At the lower end of a fast vertical shaft, this nut clamps a thrust disc. A gap sensor below reads the shaft's height from the nut's end. Datum: the disc's underside; distances are downward.
- Stud: M8 × 1, right-hand, reaching 11 mm; the first 2 mm are a relief without thread.
- Disc hub at the joint: flat steel, at least 19 mm wide.
- A magnet's bore, 21 mm across, surrounds the nut; the shaft can move 0.15 mm sideways.
- Inductive sensor, 8 mm across, adjustable, 0.5 mm from the nut. Its holder begins at 20.9 mm, and the shaft can drop 0.2 mm.
- The nut is tightened from below before magnet and sensor go on.
- 35,000 rpm, so it must run true. 500 a year.

An ordinary nut would show the sensor a hole and a thread end. This one is closed, so the sensor sees a plain steel face, at least 17 mm across, more than twice its own width.

It is 20 mm long. Even when the shaft drops 0.2 mm, 0.7 mm remain to the sensor's holder. The outside is 19 mm, 1 mm clear of the magnet's bore all round.

The thread is 13 mm deep, so the 11 mm stud never bottoms and the clamp force goes into the disc. The drill stops at 16, leaving a 4 mm end wall.

Two flats, 17 mm apart and 7 mm high, sit at the free end, where a spanner reaches them from below. A pair opposite each other keeps the nut balanced. It is turned from 42CrMo4, which is magnetic for the sensor and strong enough for a fine thread.

The model, in CadQuery:

```python
"""Shaft nut."""

import cadquery as cq

EDGE = 0.5
HUB_R = 9.5
NUT_L = 20
NUT_AF = 17
NUT_FLATS = 7
NUT_THREAD = 13

# M8 x 1; its closed end is the axial sensor's target
nut = (
    cq.Workplane("XY")
    .circle(HUB_R)
    .extrude(-NUT_L)
    .faces("<Z or >Z")
    .edges()
    .chamfer(EDGE)
    .faces(">Z")
    .workplane()
    .hole(8, NUT_THREAD)
    .faces(">Z")
    .workplane()
    .hole(7, NUT_THREAD + 3)
)
flats = (
    cq.Workplane("XY", origin=(0, 0, -NUT_L))
    .pushPoints([(NUT_AF, 0), (-NUT_AF, 0)])
    .box(NUT_AF, NUT_AF, NUT_FLATS, centered=(True, True, False))
)

result = nut.cut(flats)
```
